- Ties two nose plates of a rover together, one above the other, so that the upper one doesn't swing when the bumper is struck.
- Heights from the ground, x from the middle axle. The plates' inner faces lie in one plane, and this part goes against them.
- M4 bolt in the lower plate at height 110, in the upper plate at height 240, both at x 257.
- Between heights 125 and 186 another plate slides past in the same layer as the two nose plates, so nothing may stand out there.
- Room: x 246, where the hull side ends, to x 271, where a bracket begins.
- Load: up to 250 N along its length.
- Two a year, used dry.

A link with one bolt at each end sees push and pull, and a little bending because it lies beside the plates, so a flat strip is enough. It is cut by laser from 3 mm aluminium, 20 mm wide and 150 mm long.

The width leaves 1 mm to the hull side and 4 mm to the bracket. The 4.5 mm holes sit 130 mm apart and 10 mm from each end. At a hole the section is (20 - 4.5) x 3 = 46.5 mm², so 250 N gives about 5 MPa. The nose plates are 3 mm thick too, so the load runs 3 mm beside the strip's middle and bends it by up to 750 N mm. That adds up to 32 MPa at a hole, still little for a hard aluminium sheet. Pushed, the strip buckles only at about 1.8 kN.

Between the bolts the face stays plain, and the sliding plate passes over it. Corners are rounded to 2 mm. The strip is the same both ways up and either way round, so one drawing serves both sides.

The part in CadQuery (millimetres):

```python
"""Upright, drawn flat: y is the height from the ground, and x = 0 is the line of its bolts, at x 257 on the rover."""

import cadquery as cq

CLEAR = {2.9: 3.2, 3: 3.4, 3.5: 3.8, 4: 4.5, 5: 5.5, 6: 6.6, 10: 10.5}
UPRIGHT = (20, 3)
UPRIGHT_Z = (100, 250)
UPRIGHT_BOLTS = (110, 240)


upright = (
    cq.Workplane("XY")
    .center(0, sum(UPRIGHT_Z) / 2)
    .rect(UPRIGHT[0], UPRIGHT_Z[1] - UPRIGHT_Z[0])
    .extrude(UPRIGHT[1])
    .edges("|Z")
    .fillet(2)
)
upright = upright.cut(
    cq.Workplane("XY")
    .pushPoints([(0, z) for z in UPRIGHT_BOLTS])
    .circle(CLEAR[4] / 2)
    .extrude(UPRIGHT[1])
)

result = upright
```
